A drone's camera tilts on two short shafts, one on each side. Design one that suits both: 48 a year. It swings about ±47°.

Distances run outward from the camera's centre along the tilt axis. The camera's side is at 45 mm, with a pocket 16 mm across and 3 mm deep and three M4 threads on a 40 mm circle. On one side a 4.76 mm stop plate, bore 30.3 mm, goes on under the same screws. A motor or resolver rotor, bore 26 mm, is glued on from 78 to 92 mm. A ball bearing, 15 × 24 × 5 mm, sits from 99 to 104 mm, with its inner ring tight. Between camera and rotor the shaft drops into a 32 mm wide slot in the yoke, at 66 to 71 mm.

A 4 mm cable runs through the middle and twists as the camera tilts. A hard landing puts about 80 N on each shaft.

80 N is nothing for a shaft of this size, so the neighbours set the diameters and accuracy is what matters. All seats must run true with one another, which turning from bar in one clamping gives. 7075-T6 is light and hard enough to hold a tight bearing seat.

From the camera outward it steps down, so each part slides on from the free end. A 15.9 mm spigot centres it in the pocket. A 50 mm flange, 5 mm thick, takes the three screws. The body is 30 mm, which passes the yoke's slot with 1 mm on each side. Next comes 25.96 mm for the rotor, with a shoulder to set its position and 0.04 mm for adhesive.

A 17.4 mm step stops the bearing's inner ring without touching the outer one. The seat is 15.01 mm, a light press.

An 8 mm bore leaves the cable room to twist.

CAD program (build123d, mm):

```python
"""Stub shaft."""

import math
from build123d import *

PRESS = 0.01  # on the diameter of a bearing's tight ring
CLEAR = {3: 3.4, 4: 4.5, 5: 5.5, 6: 6.6, 8: 9, 10: 11, 12: 13}
CAMERA = (90, 90, 170)
STUB_SCREWS = 40
TILT_STACK = (78, 92)
TILT_BEARING = 99
CUT = Mode.SUBTRACT


def circle_of(diameter, count, start=0):
    return [(diameter / 2 * math.cos(a), diameter / 2 * math.sin(a)) for a in (math.radians(start + 360 * k / count) for k in range(count))]


def outline(corners):
    """The face inside corners (x, y) or (x, y, radius)."""
    points, turns = [Vector(*c[:2]) for c in corners], []
    for k, (corner, p) in enumerate(zip(corners, points)):
        a, b = (points[k - 1] - p).normalized(), (points[(k + 1) % len(points)] - p).normalized()
        half, radius = math.radians(a.get_angle(b)) / 2, corner[2] if len(corner) > 2 else 0
        reach = radius / math.tan(half)
        turns.append([p + a * reach, p + (a + b).normalized() * (radius / math.sin(half) - radius), p + b * reach] if radius else [p])
    edges = []
    for turn, following in zip(turns, turns[1:] + turns[:1]):
        if len(turn) == 3:
            edges.append(Edge.make_three_point_arc(*turn))
        if (turn[-1] - following[0]).length > 1e-6:
            edges.append(Edge.make_line(turn[-1], following[0]))
    return Face(Wire(edges))


def rounds(points, diameter, z0, z1, plane=Plane.XY, mode=Mode.ADD):
    with Locations(*(plane.location * Pos(x, y, (z0 + z1) / 2) for x, y in points)):
        Cylinder(diameter / 2, abs(z1 - z0), mode=mode)


def holes(points, diameter, z0, z1, plane=Plane.XY):
    rounds(points, diameter, z0, z1, plane, CUT)


def turned(profile, mode=Mode.ADD):
    """Revolves corners (radius, z) about z."""
    revolve(Plane.XZ * outline(profile), Axis.Z, mode=mode)


def stub_shaft_profile():
    face, (low, high), end, seat = CAMERA[0] / 2, TILT_STACK, TILT_BEARING + 5, (15 + PRESS) / 2
    return [(4, face - 2), (7.5, face - 2), (7.95, face - 1.5), (7.95, face), (25, face), (25, face + 5), (15, face + 5), (15, low), (12.98, low), (12.98, high - 0.5), (12.5, high), (8.7, high), (8.7, TILT_BEARING), (seat, TILT_BEARING), (seat, end - 0.5), (7, end), (4, end)]


with BuildPart() as shaft:
    turned(stub_shaft_profile())
    holes(circle_of(STUB_SCREWS, 3), CLEAR[4], CAMERA[0] / 2, CAMERA[0] / 2 + 5)

result = shaft.part
```
